Each of a gripper's three identical jaws, 4,500 a year, slides 6 mm in a radial T-slot of hard-anodised aluminium, 17 x 9 mm before the anodising takes 0.03 mm of each, with R0.8 corners and a 10 mm neck, in a body of 32 mm radius. With the jaw open, and from the slot's floor and the gripper's axis: a hook from above drives it by a 45° rib, 9.4 x 2.68 mm on a 4.4 mm web, whose outer face meets the floor's height 24 mm out and rises toward the axis; a plate lies at 15 mm height out to 11.2 mm, and no gap may show beside it; the finger stands at 13 mm height, centred 27.8 mm out, with a 5 mm tongue, a 4 mm pin and two M4 screws 13 mm apart. The 64 mm finger brings 276 N at its tip, or a 660 N pull; two of the jaws also carry an adjustable steel target for a switch in the floor, 28 mm out.

A long finger tilts the jaw hard on to its guides, so it is of 16MnCr5, milled from flat bar, case-hardened, and ground where it slides. The foot is 16.95 x 8.95 mm and the neck 9.8 mm. That leaves the foot 0.02 mm of play in the anodised slot, so jaws are sorted by size to their slots. The chamfers of 0.8 mm clear the slot's R0.8 corners: the foot is flat for 15.35 mm and the slot's floor for 15.4 mm. With 0.7 mm the foot would be flat for 15.55 mm, and its edges would ride on the curves, so the chamfers are toleranced only upward. Small grooves at the shoulders give the grinding wheel room.

The jaw is 30 mm long with a round inner end. The slanted T-slot for the rib is 10.4 mm wide and leaves 3.3 mm of foot on either side. These flanks run on beside it and keep the bearing long. The lips stand out at the inner end. For assembly the jaw waits 4.3 mm beyond its open place, where the hook, of 14.5 mm radius, comes straight down past the raised end with 0.8 mm to spare and lands on them.

The inner end rises to 14.7 mm, just under the plate, and hides the wedge. The inner M4 thread is only 6 mm deep, because the slot passes below it.

A 60° dovetail under the outer end takes the switch target, with an M3 lock screw from the side. All three jaws have it, so there is one part to make.

The part in FreeCAD (millimetres):

```python
"""Base jaw.

The origin is the middle of the lower edge of its outer end, 37.8 mm from the gripper's axis when the jaw is open.
x points away from that axis, and z up from the slot's floor.
"""

import math
import FreeCAD as App
import Part
from FreeCAD import Vector

WEDGE_ANGLE = 45  # of the tracks to the axis
EDGE = 0.3  # chamfer of edges and mouths
JAW_PLAY = 0.05
TAP_DRILL = {2.5: 2.05, 3: 2.5, 4: 3.3, 5: 4.2, 6: 5}
DRILL_POINT = 140
TAP_MOUTH = 0.2
REAM_STOCK, REAM_ROOM = 0.2, 1  # a reamed hole is drilled so much smaller and deeper
SLOT_W = 17
SLOT_H = 9
NECK_W = 10
FOOT_W, FOOT_H, FOOT_CHAMFER = SLOT_W - JAW_PLAY, SLOT_H - JAW_PLAY, 0.8  # the chamfer clears the slot's R0.8 corners
FOOT_L, FOOT_LEAD = 21.7, 0.4  # to the centre of its round end, and the chamfer round that end
JAW_L = FOOT_L + FOOT_W / 2
JAW_W, JAW_H, JAW_CORNER = NECK_W - 0.2, 13, 0.7
RELIEF_D, RELIEF_Y, RELIEF_Z = 1, JAW_W / 2 - 0.1, FOOT_H + 0.3  # room for the grinding wheel at each shoulder
APRON_X, APRON_H = -20.3, 14.7  # the raised inner end, which keeps the wedge covered
APRON_END = -26.8
FINGER_X, FINGER_PITCH, FINGER_M = -10, 13, 4
FINGER_THREAD, FINGER_DRILL = 6, 7.3  # depths of the inner thread
KEY_W, KEY_DEPTH = 5, 3  # cross groove that keys the finger
PIN_D = 4
PIN_L = 6
PIN_UNDER = 0.01
PIN_Z = JAW_H - 0.2 - PIN_L
DOVETAIL_W, DOVETAIL_H, DOVETAIL_ANGLE, DOVETAIL_R = 14, 4.5, 60, 0.5
DOVETAIL_X = -8.3  # centre of its round end
DOVETAIL_MOUTH = DOVETAIL_W - 2 * DOVETAIL_H / math.tan(math.radians(DOVETAIL_ANGLE))
LOCK_X = -2.3
LOCK_Z = 2.5
LOCK_M = 3
TRACK_X = -13.8  # where its back meets the underside of the jaw
TRACK_W, TRACK_H, TRACK_R = 10.4, 2.8, 0.5  # its round corners lie beside the ribs
THROAT_W, LIP_T = 4.6, 2.6
LIP_R, LIP_TOP = FOOT_W / 2 - FOOT_LEAD - 0.1, 11  # the lips stand out beyond the apron, so that a hook that comes straight down lands on them
LIP_FOOT_X, LIP_FOOT_Z = -16, 0.6  # their lower ends are blunted
MOUTH_AT, MOUTH_L, MOUTH_FLARE = 17, 1.5, 0.5  # lead-in of the throat, along the track
DIMPLE_R, DIMPLE_DEPTH, DIMPLES_AT = 2, 0.5, (10, 13, 16)  # grease pockets in its back


def polar(r, angle):
    return r * math.cos(math.radians(angle)), r * math.sin(math.radians(angle))


def track_plane(x, z):
    """The cross-section of a wedge track: its origin lies on the track's back, and y points toward the hook."""
    out, up = polar(1, 90 + WEDGE_ANGLE)
    across, along = Vector(0, 1, 0), Vector(out, 0, up)
    return App.Placement(Vector(x, 0, z), App.Rotation(across, along.cross(across), along, "ZXY"))


def prism(points, direction):
    return Part.Face(Part.makePolygon(points + points[:1])).extrude(direction)


def track_slot(y, height):
    """A slot with round corners, along the track."""
    box = Part.makeBox(TRACK_W, height, 2 * JAW_L, Vector(-TRACK_W / 2, y, -JAW_L))
    return box.makeFillet(TRACK_R, [e for e in box.Edges if e.BoundBox.ZLength > JAW_L])


def point_length(d):
    return d / 2 / math.tan(math.radians(DRILL_POINT / 2))


def countersink(d):
    """A 90 degree cone, d across at the origin."""
    return Part.makeCone(0, d / 2, d / 2, Vector(0, 0, -d / 2))


def drilled(d, depth):
    """A hole with the drill's point, down from the origin."""
    point = point_length(d)
    hole = Part.makeCylinder(d / 2, depth, Vector(0, 0, -depth))
    return hole.fuse(Part.makeCone(0, d / 2, point, Vector(0, 0, -depth - point)))


def tapped(m, thread, depth, mouth=TAP_MOUTH):
    return drilled(TAP_DRILL[m], depth).multiFuse([
        Part.makeCylinder(m / 2, thread, Vector(0, 0, -thread)),
        countersink(m + 2 * mouth),
    ])


def reamed(d, depth, under=0.0):
    return drilled(d - REAM_STOCK, depth + REAM_ROOM).multiFuse([
        Part.makeCylinder((d - under) / 2, depth, Vector(0, 0, -depth)),
        countersink(d + 2 * EDGE),
    ])


foot, neck, throat = FOOT_W / 2, JAW_W / 2, THROAT_W / 2
track = track_plane(TRACK_X, 0)

# Neck with the finger face, the cross groove, the apron and the stock of the lips
key_out, key_in = FINGER_X + KEY_W / 2, FINGER_X - KEY_W / 2
outline = [
    (0, FOOT_H / 2), (0, JAW_H - EDGE), (-EDGE, JAW_H),
    (key_out + EDGE, JAW_H), (key_out, JAW_H - EDGE), (key_out, JAW_H - KEY_DEPTH),
    (key_in, JAW_H - KEY_DEPTH), (key_in, JAW_H - EDGE), (key_in - EDGE, JAW_H),
    (APRON_X, JAW_H), (APRON_X, APRON_H - EDGE), (APRON_X - EDGE, APRON_H),
    (APRON_END + EDGE, APRON_H), (APRON_END, APRON_H - EDGE), (APRON_END, LIP_TOP),
    (-JAW_L, LIP_TOP), (-JAW_L, FOOT_H / 2),
]
jaw = prism([Vector(x, -foot, z) for x, z in outline], Vector(0, FOOT_W, 0))
lip_x = -FOOT_L - math.sqrt(LIP_R ** 2 - neck ** 2)
sides = Part.makePolygon([
    Vector(lip_x, -neck, 0), Vector(-JAW_CORNER, -neck, 0), Vector(0, JAW_CORNER - neck, 0),
    Vector(0, neck - JAW_CORNER, 0), Vector(-JAW_CORNER, neck, 0), Vector(lip_x, neck, 0),
])
lip_end = Part.Arc(Vector(lip_x, neck, 0), Vector(-FOOT_L - LIP_R, 0, 0), Vector(lip_x, -neck, 0)).toShape()
jaw = jaw.common(Part.Face(Part.Wire(sides.Edges + [lip_end])).extrude(Vector(0, 0, APRON_H)))

# Foot, with a round inner end that leads into the slot
end = Part.makeCylinder(foot, FOOT_H, Vector(-FOOT_L, 0, 0))
end = end.makeChamfer(FOOT_LEAD, [e for e in end.Edges if type(e.Curve) == Part.Circle])
jaw = jaw.fuse(end).fuse(Part.makeBox(FOOT_L, FOOT_W, FOOT_H, Vector(-FOOT_L, -foot, 0))).removeSplitter()

# Chamfers along the foot, and reliefs at the shoulders
for side in (-1, 1):
    y = side * foot
    for z in (0, FOOT_H):
        corner = [Vector(0, y + FOOT_CHAMFER, z), Vector(0, y, z + FOOT_CHAMFER),
                  Vector(0, y - FOOT_CHAMFER, z), Vector(0, y, z - FOOT_CHAMFER)]
        jaw = jaw.cut(prism(corner, Vector(-JAW_L, 0, 0)))
    start = Vector(-JAW_L, side * RELIEF_Y, RELIEF_Z)
    relief = Part.makeCylinder(RELIEF_D / 2, JAW_L, start, Vector(1, 0, 0))
    jaw = jaw.cut(relief.rotated(start, Vector(1, 0, 0), -45 * side))  # its seam lies in the open

# Wedge track between the two flanks of the foot, which keep their full length
throat_outline = [
    (-throat - EDGE, TRACK_H), (throat + EDGE, TRACK_H), (throat, TRACK_H + EDGE), (throat, TRACK_H + LIP_T),
    (-throat, TRACK_H + LIP_T), (-throat, TRACK_H + EDGE),
]
wedge = track_slot(0, TRACK_H).multiFuse([
    prism([Vector(x, y, -JAW_L) for x, y in throat_outline], Vector(0, 0, 2 * JAW_L)),
    track_slot(TRACK_H + LIP_T, JAW_L),
]).removeSplitter()
jaw = jaw.cut(wedge.transformed(track.toMatrix()))

# Lead-in of the throat, lower ends of the lips, and grease pockets
mouth = prism([
    Vector(-throat, TRACK_H / 2, MOUTH_AT),
    Vector(-throat - 2 * MOUTH_FLARE, TRACK_H / 2, MOUTH_AT + 2 * MOUTH_L),
    Vector(throat + 2 * MOUTH_FLARE, TRACK_H / 2, MOUTH_AT + 2 * MOUTH_L),
    Vector(throat, TRACK_H / 2, MOUTH_AT),
], Vector(0, TRACK_H + LIP_T, 0))
jaw = jaw.cut(mouth.transformed(track.toMatrix()))
jaw = jaw.cut(Part.makeBox(JAW_L, TRACK_W, LIP_FOOT_Z, Vector(LIP_FOOT_X - JAW_L, -TRACK_W / 2, 0))).removeSplitter()
for along in DIMPLES_AT:
    dimple = Part.makeSphere(DIMPLE_R, Vector(0, DIMPLE_R - DIMPLE_DEPTH, along), Vector(0, 1, 0))
    jaw = jaw.cut(dimple.transformed(track.toMatrix()))

# Dovetail for the switch cam, and its lock screw
dovetail = prism([
    Vector(0, -DOVETAIL_MOUTH / 2, 0), Vector(0, DOVETAIL_MOUTH / 2, 0),
    Vector(0, DOVETAIL_W / 2, DOVETAIL_H), Vector(0, -DOVETAIL_W / 2, DOVETAIL_H),
], Vector(DOVETAIL_X, 0, 0))
dovetail = dovetail.fuse(Part.makeCone(DOVETAIL_MOUTH / 2, DOVETAIL_W / 2, DOVETAIL_H, Vector(DOVETAIL_X, 0, 0))).removeSplitter()
dovetail = dovetail.makeFillet(DOVETAIL_R, [e for e in dovetail.Edges
                                            if e.CenterOfMass.z > DOVETAIL_H - EDGE and e.CenterOfMass.x < -EDGE])
jaw = jaw.cut(dovetail)
lock = tapped(LOCK_M, FOOT_W / 2, FOOT_W / 2, EDGE).rotated(Vector(0, 0, 0), Vector(1, 0, 0), -90)
jaw = jaw.cut(lock.translated(Vector(LOCK_X, FOOT_W / 2, LOCK_Z)))

# Finger threads and pin hole
outer = tapped(FINGER_M, JAW_H - DOVETAIL_H, JAW_H - DOVETAIL_H)
jaw = jaw.cut(outer.translated(Vector(FINGER_X + FINGER_PITCH / 2, 0, JAW_H)))
inner = tapped(FINGER_M, FINGER_THREAD, FINGER_DRILL)
jaw = jaw.cut(inner.translated(Vector(FINGER_X - FINGER_PITCH / 2, 0, JAW_H)))
pin = reamed(PIN_D, JAW_H - KEY_DEPTH - PIN_Z, PIN_UNDER)
jaw = jaw.cut(pin.translated(Vector(FINGER_X, 0, JAW_H - KEY_DEPTH)))

result = jaw.removeSplitter()
Part.show(result)
```
